- Steadies the free end of a ball screw inside the hollow rod that it drives, so the screw doesn't whip.
- Screw end: an 8 mm journal beyond a 12 mm shoulder. A retaining clip, 12 mm across, sits 6.1 mm from that shoulder.
- Rod: 17 mm bore, sliding 150 mm along the bush at up to 250 mm/s. The rod doesn't turn; the screw does, at up to 3,000 rpm.
- Side load is only the screw's own unbalance.
- About 70 cm³/s of air has to get past the bush while the rod moves.
- Grease is present, but nobody reaches this place without taking the cylinder apart.
- 180 a year.

The bush rubs on a turning steel journal and a sliding steel bore, lightly loaded and out of reach. Acetal runs on both with little grease and won't score either, and it turns quickly from rod.

It's 6 mm long, 0.1 less than the space between shoulder and clip, so it stays free. The bore is 8.1 on the 8 mm journal. Outside it measures 16.6 in the 17 mm rod, which lets the screw move only about 0.25 mm sideways before it's caught. A closer fit would add drag without holding the screw usefully better.

Grease could close that narrow ring gap to the air, so six 1.5 mm holes run through the bush. Their centres lie on a 12.6 mm circle, just outside the 12 mm shoulder and clip, so neither covers them fully. Lead-ins of 0.5 mm on the outside help the rod slide over the bush during assembly.

The part in build123d (millimetres):

```python
"""Tip bush."""

import math
from build123d import *

LEAD_IN, EDGE = 0.5, 0.3
TIP_AIR_D = 1.5
TIP_AIR_CIRCLE = 12.6
TIP_D, TIP_L = 16.6, 6
BEARING_BORE = 8
TIP_AIR_HOLES = (0, 60, 120, 180, 240, 300)


def polar(radius, angle, z=0.0):
    return Vector(radius * math.cos(math.radians(angle)), radius * math.sin(math.radians(angle)), z)


def circle_of(diameter, angles, z=0.0, flip=False):
    return [Pos(polar(diameter / 2, angle, z)) * Rot(180 * flip, 0, 0) for angle in angles]


def plain(diameter, start, end, chamfer=EDGE):
    return [(diameter, start, chamfer), (diameter, end, chamfer)]


TIP_OUT, TIP_IN = plain(TIP_D, 0, TIP_L, LEAD_IN), plain(BEARING_BORE + 0.1, 0, TIP_L)


def chamfered(corners):
    """The (radius, z) points of a closed profile, with its chamfers cut."""
    spots = [Vector(corner[0] / 2, corner[1]) for corner in corners]
    points = []
    for k, corner in enumerate(corners):
        size = corner[2] if len(corner) > 2 else 0
        ends = [spots[k] + (spots[(k + way) % len(spots)] - spots[k]).normalized() * size for way in (-1, 1)] if size else [spots[k]]
        points += [(end.X, end.Y) for end in ends]
    return points


def half_section(outside, inside=None):
    """The sketch that a turned piece is revolved from."""
    inside = inside or [(0, outside[0][1]), (0, outside[-1][1])]
    points = chamfered(outside + inside[::-1])
    with BuildSketch(Plane.XZ, mode=Mode.PRIVATE) as section:
        Polygon(*points, align=None)
    return section.sketch


with BuildPart() as bush:
    revolve(half_section(TIP_OUT, TIP_IN), Axis.Z)
    with Locations(*circle_of(TIP_AIR_CIRCLE, TIP_AIR_HOLES, TIP_L)):
        Hole(TIP_AIR_D / 2)

result = bush.part
```
